We need the moving half of the end stop for a robot's base axis. It hangs from the underside of the turret, 106 mm from the axis, and meets a fixed lug from either side.

Measure down from the turret's underside. The lug's top is at 34 mm and the floor beside it at 56 mm. Contact is through a bought urethane sleeve, 20 mm outside, 13.5 mm bore and 17 mm long, centred on the contact about 42 mm down. Above, the aluminium turret has a 42 mm round boss, about 45 mm high, to hold the part.

At the drive's peak torque, 600 N m, it must stay straight. If the arm ever runs into it at full speed, some 500 J, it should give way before the castings do, and may then be replaced. Make 300 a year.

Peak torque puts 600 / 0.106 = 5.7 kN on the urethane. I want a neck that holds this and yields before the aluminium, so its diameter is the main choice.

At 16 mm, the narrowest section near the root is 35 mm from the load: 5,700 × 35 / 402 mm³ = about 500 MPa. Quenched and tempered 42CrMo4 yields near 750 MPa, so it stays straight. In a full-speed hit the neck bends, at an estimated 15 kN, and absorbs the energy.

The root is 24 mm in diameter and 33 mm long, pressed into the boss to spread the load over soft aluminium. A 28 mm collar stops it at the surface, and a taper from 20 to 16 mm eases the change of section. The 14 mm tip squeezes into the sleeve's 13.5 mm bore and ends 51 mm down, 5 mm above the floor.

All of it is round, so it's turned from bar, then blackened.

CAD program (CadQuery, mm):

```python
"""J1 stop stud."""

import cadquery as cq

STUD_ROOT = (24, 33)
STUD_COLLAR = (28, 3)
STUD_NECK = (16, 30)
STUD_TIP = (14, 18)


def turned(profile):
    """A solid of revolution about Z from (radius, z) points."""
    return cq.Workplane("XZ").polyline(profile).close().revolve(360, (0, 0), (0, 1))


def stud_profile():
    """z = 0 is the turret's underside, and Z points down from it, towards the tip."""
    root, sunk = STUD_ROOT[0] / 2, STUD_ROOT[1]
    collar, shoulder = STUD_COLLAR[0] / 2, STUD_COLLAR[1]
    neck, tip = STUD_NECK[0] / 2, STUD_TIP[0] / 2
    step = shoulder + STUD_NECK[1]
    end = step + STUD_TIP[1]
    return [
        (0, -sunk),
        (root - 1, -sunk),
        (root, 1 - sunk),
        (root, 0),
        (collar, 0),
        (collar, shoulder),
        (neck + 2, shoulder),
        (neck, shoulder + 4),
        (neck, step),
        (tip, step),
        (tip, end - 1),
        (tip - 1, end),
        (0, end),
    ]


stud = turned(stud_profile())

result = stud
```
